Inside each leg of a plastic rescue float, four of these plates together stiffen the end wall where a drive is bolted on. Taking the drive's axis as datum, the wall is 3 mm thick with a 100 mm hole, and flat inside to about 75 mm radius. Eight M4 blind rivet nuts, 6 mm in the shank and with a grip range of 4.5 to 7.5 mm, sit on a 120 mm circle, the first at 22.5 degrees and then every 45. Outside, an O-ring presses on the wall between 68 and 72 mm radius. A blow on the drive pulls up to 390 N on one nut. The plates must enter through the 100 mm hole, and may meet damp air. 4,800 are needed a year.

The nuts need metal to fold against, and the wall must not sink away from the O-ring. A whole ring wide enough for that would be 144 mm across and could not pass the 100 mm hole. A quarter ring is 93 mm between its rounded far corners, and can.

Each plate runs from 52 to 72 mm radius, so it reaches under the full width of the O-ring and stops short of the corner, where moulded plastic gathers. It carries two 6 mm holes. Neighbours lie 8 mm apart.

At 3 mm, plate and wall make 6 mm, the middle of the nuts' grip range, which leaves room for a wall that varies. Aluminium 5052 resists salt and is laser-cut without a tool. Corners are rounded to 3 mm.

The part in build123d (millimetres):

```python
"""Backing plate. Four lie inside each leg's end. The rivet nuts are set on them, and they back the wall under the O-ring, clear of the melt in the corner"""

from build123d import *

INSERT_D = 6
POD_SCREW_ANGLES = [22.5 + 45 * k for k in range(8)]
BULKHEAD_PCD = 120
BACKING_D = (104, 144)
BACKING_T = 3
BACKING_GAP = 8


def ring_of(pcd, count, start=0):
    return [Vector(pcd / 2, 0).rotate(Axis.Z, start + 360 * k / count) for k in range(count)]


BULKHEAD_HOLES = ring_of(BULKHEAD_PCD, len(POD_SCREW_ANGLES), POD_SCREW_ANGLES[0])

with BuildPart() as plate:
    with BuildSketch() as quadrant:
        Circle(BACKING_D[1] / 2)
        Circle(BACKING_D[0] / 2, mode=Mode.SUBTRACT)
        with Locations((BACKING_GAP / 2, BACKING_GAP / 2)):
            Rectangle(BACKING_D[1], BACKING_D[1], align=Align.MIN, mode=Mode.INTERSECT)
        fillet(quadrant.vertices(), 3)
    extrude(amount=BACKING_T)
    with Locations(*BULKHEAD_HOLES[:2]):
        Hole(INSERT_D / 2)

result = plate.part
```
